- A sealed fuse box must sit just under the lid of a robot, above a water tank, where it can be reached by hand. This piece holds it there.
- Datum: the shelf on which the tank stands, and the tank's front face.
- Shelf: two M5 threads 21 mm ahead of the tank, 44 mm apart.
- Fuse box: 36 x 46 mm, 44 mm tall, 80 g. Its base is 239 mm above the shelf, its centre 18 mm behind the tank's front. Two M4 screws, 58 mm apart across the machine, come from above.
- Tank roof: 227 mm above the shelf.
- A level switch on the tank's front begins 38 mm to one side of the box's centre.
- Hands and leads tug at the box with up to 20 N in any direction. It must not knock against the tank.
- Damp. 300 a year.

The threads are ahead of the tank and the box is over its roof, so the shape is a tall Z: a foot pointing forward, an upright, and a plate reaching back over the tank. Two bends in one laser-cut strip make it, with no welding.

Stiffness sets the thickness. The upright stands 4.5 mm ahead of the tank. In 3 mm mild steel, 72 mm wide, a 20 N tug at the top of the box bends it by 20 x (236³ / 3 + 47 x 236² / 2) / (210,000 x 162) = 3.3 mm. In 2 mm sheet it would be 11 mm, and the stand would hit the tank. Stress at the foot is low: 20 x 282 / 108 = 52 MPa.

The width leaves 2 mm beside the level switch and covers the box's two screws. These go into self-clinching M4 nuts, as there is no room for a spanner in the 9 mm between plate and roof. The foot has plain 5.5 mm holes.

The part in FreeCAD (millimetres):

```python
"""Fuse stand. It rises ahead of the tank and holds the fuse box over its roof.

Drawn in the robot's coordinates: x runs to the rear and z up. The tank's front face is at x = -175,
the top of the shelf at z = 685, and the middle of the fuse box at y = -115.
"""

import FreeCAD as App
import Part
from FreeCAD import Vector

BEND_R = {1.5: 2, 2: 2.5, 3: 4, 4: 5, 5: 7}           # inside radius for each sheet
CLEAR = {3: 3.4, 4: 4.5, 5: 5.5, 6: 6.6, 8: 9}        # clearance hole for each screw
CLINCH = {4: 5.4, 5: 6.4, 6: 8.7}                     # hole for each self-clinching nut
FOOT_T = 3                                            # mounting feet of the bought units
FRAME_T = 3
UPPER_SHELF = 685
FUSE_BOX_AT = Vector(-157, -115, 924)
FUSE_BOX_FEET = (0, 29)
FUSE_STAND_X = -181
SIDES = (-1, 1)


def holes(shape, places, diameter, depth=16):
    """Holes along -z of each place, from just above it."""
    return shape.cut([Part.makeCylinder(diameter / 2, depth + 1, place + Vector(0, 0, 1), Vector(0, 0, -1))
                      for place in places])


def round_bend(shape, corners, radius):
    """Round the edges along y that pass through the given corners."""
    edges = [e for e in shape.Edges
             if any(e.CenterOfMass.distanceToPoint(corner) < 0.01 for corner in corners)]
    return shape.makeFillet(radius, edges)


FUSE_BOX_SCREWS = [FUSE_BOX_AT + Vector(0, s * FUSE_BOX_FEET[1], FOOT_T) for s in SIDES]
FUSE_STAND_SCREWS = [Vector(FUSE_STAND_X - 15, FUSE_BOX_AT.y + s * 22, UPPER_SHELF + FRAME_T) for s in SIDES]

t, (x, y, z) = FRAME_T, FUSE_BOX_AT
front, rear = FUSE_STAND_X - t / 2, FUSE_STAND_X + t / 2    # faces of the upright
half_width = FUSE_BOX_FEET[1] + 7

section = [
    (FUSE_STAND_X - 23, UPPER_SHELF),
    (rear, UPPER_SHELF),
    (rear, z - t),
    (x + 12, z - t),
    (x + 12, z),
    (front, z),
    (front, UPPER_SHELF + t),
    (FUSE_STAND_X - 23, UPPER_SHELF + t),
]
points = [Vector(px, y - half_width, pz) for px, pz in section]
part = Part.Face(Part.makePolygon(points + points[:1])).extrude(Vector(0, 2 * half_width, 0))

part = round_bend(part, [Vector(front, y, UPPER_SHELF + t), Vector(rear, y, z - t)], BEND_R[t])
part = round_bend(part, [Vector(rear, y, UPPER_SHELF), Vector(front, y, z)], BEND_R[t] + t)

part = holes(part, FUSE_STAND_SCREWS, CLEAR[5])
part = holes(part, FUSE_BOX_SCREWS, CLINCH[4])

result = part
Part.show(result)
```
